Behind an incubator's chamber, which reaches 180 °C, two upright supports at 184 mm left and right of the middle join its 0.8 mm stainless back to the cabinet's partition, and each takes up to 500 × 0.5 / 2 = 125 N of the loaded chamber's weight. From the outer face of the chamber's back, the front faces of two insulating spacers lie 39.2 mm behind, 14 mm across and 300 mm apart in height, with M4 screws coming through them from the rear. An M4 earth stud must point away from the middle, 12.2 mm behind the chamber and midway in height between the spacers, a heater ends 160 mm from the middle and a weld seam runs at 222 mm; 4,000 a year, the same part on both sides.

The support must bridge 39.2 mm and carry weight across that gap. A channel does it with one upright web: 1.5 mm stainless 304, punched and bent, welded to the chamber and electropolished with it.

The web is 360 mm tall, so the weight loads it in its own plane. The lever adds only 125 × 39.2 / 300 = 16 N of push and pull at the screws.

Both flanges are 28 mm wide. One is welded to the chamber's back, the other gives the spacers a flat seat. The channel keeps 10 mm from the heater and 24 mm from the seam.

Its open side faces the middle, where the earth stud can be pressed into a 4 mm hole in the web. The part is symmetrical about half height, so turned over it fits the other side. Extruded collars give the M4 screws 2.6 mm of thread.

The part in OpenSCAD (millimetres):

```openscad
// Rear channel, as it stands on the left, seen from the front.
// The origin is on the spacers' seat, at mid-width and half height; +y points to the rear,
// and the outer face of the chamber's back is at y = -39.2.
// PARTITION_Y, ROOM_D and CHAMBER_EARTH_Y are depths from the cabinet's front.

$fn = 96;

SHEET = 1;
FRAME_T = 1.5;
THIN = 0.8;
COLLAR_H = 1.1;
PARTITION_Y = 570;
ROOM_D = 523;
MOUNT_L = 360;
MOUNT_PITCH = 300;
SPACER_T = 6;
CHANNEL_W = 28;
CHANNEL_Y = PARTITION_Y - SHEET - SPACER_T;
CHAMBER_EARTH_Y = ROOM_D + 13;
eps = 0.01;

half = CHANNEL_W / 2;
deep = CHANNEL_Y - ROOM_D - THIN;

// Holes start at the face and go up along z.
module hole(d, depth = 3) {
    translate([0, 0, -eps])
        cylinder(d = d, h = depth + 2 * eps);
}

module at_mounts() {
    for (s = [-1, 1])
        translate([0, 0, s * MOUNT_PITCH / 2])
            rotate([90, 0, 0])
                children();
}

// Bent sheet, open towards +x; r is the inside radius.
module section(t, r) {
    module core() {
        translate([-half + t + r, -deep + t + r])
            square([CHANNEL_W, deep - 2 * (t + r)]);
    }

    intersection() {
        translate([-half, -deep])
            square([CHANNEL_W, deep]);
        difference() {
            offset(r = r + t) core();
            offset(r = r) core();
        }
    }
}

difference() {
    union() {
        linear_extrude(height = MOUNT_L, center = true)
            section(FRAME_T, FRAME_T);

        // Extruded and tapped holes.
        at_mounts()
            cylinder(d = 4 + FRAME_T, h = FRAME_T + COLLAR_H);
    }

    at_mounts()
        hole(4, FRAME_T + COLLAR_H);

    translate([-half, CHAMBER_EARTH_Y - CHANNEL_Y, 0])
        rotate([0, 90, 0])
            hole(4);
}
```
